A hydraulic valve of 2.3 kg is mounted on the side plate of a boom's nose, where a swinging lever works close to the plate. Something must carry the valve clear of that lever.

Measured in mm from the plate's lower screw hole, x to the rear and z up:

- M8 threads in the plate at (0, 0) and (0, 32); the same two screws pass through the valve, whose back is flat.
- The lever occupies the space up to 17 from the plate's face. At its rearmost it comes down to a line from (−26, 42) to (3, 72). The valve overlaps it; the stand must stay below that line.
- Loads are the valve's weight, hose pull and travel over rough ground.
- Outdoor use, 150 pieces a year.

The lever needs 17 mm beside the plate, so the valve stands off by 20, which leaves 3 mm of running room.

A single block under both screws does this better than two loose sleeves: it gives the valve a broad seat, and leaves one loose piece instead of two when the valve is changed. It is laser-cut from 20 mm S355 plate, so the plate's own thickness sets the distance and no face is machined.

The block is 30 mm wide and 60 high, with 14 mm of steel beyond each hole's centre. Its top is at z = 46. At its front edge, x = −15, the lever's line is at about 53, so 7 mm stay free. The holes are drilled 9 mm for the M8 screws, which clamp valve and block to the plate. Corners have a radius of 6, and the block is powder coated.

CAD program (FreeCAD, mm):

```python
"""Diverter stand. The plate's lower screw hole is at (198, -30), with x to the rear and y up; z runs from the plate's face out to the valve."""

import FreeCAD as App
import Part
from FreeCAD import Vector

DIVERTER_SCREWS = [(198, -30), (198, 2)]
DIVERTER_STAND = 20


def holes(points, diameter, depth):
    return [Part.makeCylinder(diameter / 2, depth, Vector(px, py, 0)) for px, py in points]


def patch(x0, x1, y0, y1, radius, height):
    block = Part.makeBox(x1 - x0, y1 - y0, height, Vector(x0, y0, 0))
    corners = [e for e in block.Edges if e.BoundBox.ZLength > height / 2]
    return block.makeFillet(radius, corners)


(x, z0), (_, z1) = DIVERTER_SCREWS
stand = patch(x - 15, x + 15, z0 - 14, z1 + 14, 6, DIVERTER_STAND)
stand = stand.cut(holes(DIVERTER_SCREWS, 9, DIVERTER_STAND))

result = stand
Part.show(result)
```
